If a slow cooker overheats, a thermal fuse must feel it through the wall of the heated well. This part holds the fuse against that wall.

- Datum: the rivet's centre on the wall's outer face. The wall there is convex in vertical section, 38.8 mm in radius, and 0.8 mm thick.
- Rivet: 3 mm, with a 5.2 mm head. It is the only fixing.
- Fuse: a sleeved cylinder 5 mm in diameter and 16 mm long, lying level, with a lead at each end. When it touches the wall its centre is 11.4 mm up the tangent from the datum and 0.9 mm out.
- The fuse must go in endwise by hand and stay put before riveting.
- It must be pressed on the wall with at least 5 N, also when hot; the fuse opens at 216 °C.
- The heater's lower edge is 6 mm above the fuse's centre.
- Volume: 500,000 a year.

Holding and pressing can be done by one leaf, so the clip is a single strip of 301 stainless spring steel, 0.3 mm thick and 12 mm wide, from a progressive die. Stainless spring steel keeps its force at this heat better than carbon steel.

A flat foot with a 3.1 mm hole takes the rivet. From there a short arm runs up the wall, rises at a steep angle and curls 210° over the fuse. The curl's open side faces the wall, so the fuse touches it directly. Its inside diameter is 4.7 mm, 0.3 mm less than the sleeve, which keeps the fuse in place before riveting.

The shape is drawn as fitted. The die bends the arm 5° further, and riveting springs it back; I estimate about 10 N from this, to be measured. Both bends of the arm have an inside radius of 1.8 mm, six thicknesses, because the strip is hard.

The model, in FreeCAD:

```python
"""Fuse clip."""

import FreeCAD as App
import Part
from FreeCAD import Vector
from math import cos, radians, sin

LINER_T = 0.8
LINER_CORNER = 38
FUSE_D = 5
FUSE_DIP, RIVET_DIP = 7, 23  # degrees down the liner's corner
RIVET_HOLE = 3.1
CLIP_W, CLIP_T, CLIP_R, CLIP_TAIL, CLIP_FOOT, CLIP_RISE, CLIP_WRAP = 12, 0.3, 1.8, 6, 4, 75, 210
CLIP_KINK = 4
CLIP_PINCH = 0.3


def polar(r, angle):
    return Vector(r * cos(radians(angle)), 0, r * sin(radians(angle)))


def folded(start, heading, folds, t):
    """The middle line of a strip: a number is a flat, (angle, inside radius) a bend, positive to the left.

    Gives the place and heading at the start, then at the middle and end of each fold.
    """
    at = start
    stations = [(at, heading)]
    for fold in folds:
        if isinstance(fold, tuple):
            angle, r = fold[0], (fold[1] + t / 2) * (1 if fold[0] > 0 else -1)
            centre = at + polar(r, heading + 90)
            stations += [(centre + polar(r, heading - 90 + a), heading + a) for a in (angle / 2, angle)]
        else:
            stations += [(at + polar(d, heading), heading) for d in (fold / 2, fold)]
        at, heading = stations[-1]
    return stations


def trace(points, folds):
    """Draw one side of a folded strip."""
    edges = []
    for fold, start, middle, end in zip(folds, points[0::2], points[1::2], points[2::2]):
        if isinstance(fold, tuple):
            edges.append(Part.Arc(start, middle, end).toShape())
        else:
            edges.append(Part.LineSegment(start, end).toShape())
    return edges


def sheet(start, folds, t):
    """The section of a folded sheet, drawn up its left side and back down its right."""
    stations = folded(start, 0, folds, t)
    left, right = [[at + polar(t / 2, heading + turn) for at, heading in stations] for turn in (90, -90)]
    edges = trace(left, folds)
    edges.append(Part.LineSegment(left[-1], right[-1]).toShape())
    edges += trace(right[::-1], folds[::-1])
    edges.append(Part.LineSegment(right[0], left[0]).toShape())
    return Part.Face(Part.Wire(edges))


CLIP_START, CLIP_ROOT = Vector(-CLIP_TAIL, 0, CLIP_T / 2), [CLIP_TAIL + CLIP_FOOT, (-CLIP_KINK, CLIP_R)]
# The fuse's centre as seen from the rivet: x up the wall, z outward
LINER_R = LINER_CORNER + LINER_T
FUSE_SEAT = polar(LINER_R + FUSE_D / 2, 90 - (RIVET_DIP - FUSE_DIP)) - Vector(0, 0, LINER_R)
CRADLE_R = (FUSE_D - CLIP_PINCH) / 2
CLIP_REACH = FUSE_SEAT - folded(CLIP_START, 0, CLIP_ROOT, CLIP_T)[-1][0]
CLIP_SPAN = Vector(CLIP_REACH.dot(polar(1, -CLIP_KINK)), 0, CLIP_REACH.dot(polar(1, 90 - CLIP_KINK)))
CLIP_SPAN = CLIP_SPAN - Vector(0, 0, CLIP_R + CLIP_T / 2) - polar(CLIP_R + CLIP_T + CRADLE_R, CLIP_RISE - 90)
CLIP_SLANT = CLIP_SPAN.z / sin(radians(CLIP_RISE))
CLIP_FOLDS = [*CLIP_ROOT, CLIP_SPAN.x - CLIP_SLANT * cos(radians(CLIP_RISE)), (CLIP_RISE, CLIP_R), CLIP_SLANT, (-CLIP_WRAP, CRADLE_R)]

section = sheet(CLIP_START, CLIP_FOLDS, CLIP_T)
clip = section.translated(Vector(0, -CLIP_W / 2, 0)).extrude(Vector(0, CLIP_W, 0))
clip = clip.cut(Part.makeCylinder(RIVET_HOLE / 2, 4, Vector(0, 0, -2)))

result = clip
Part.show(result)
```
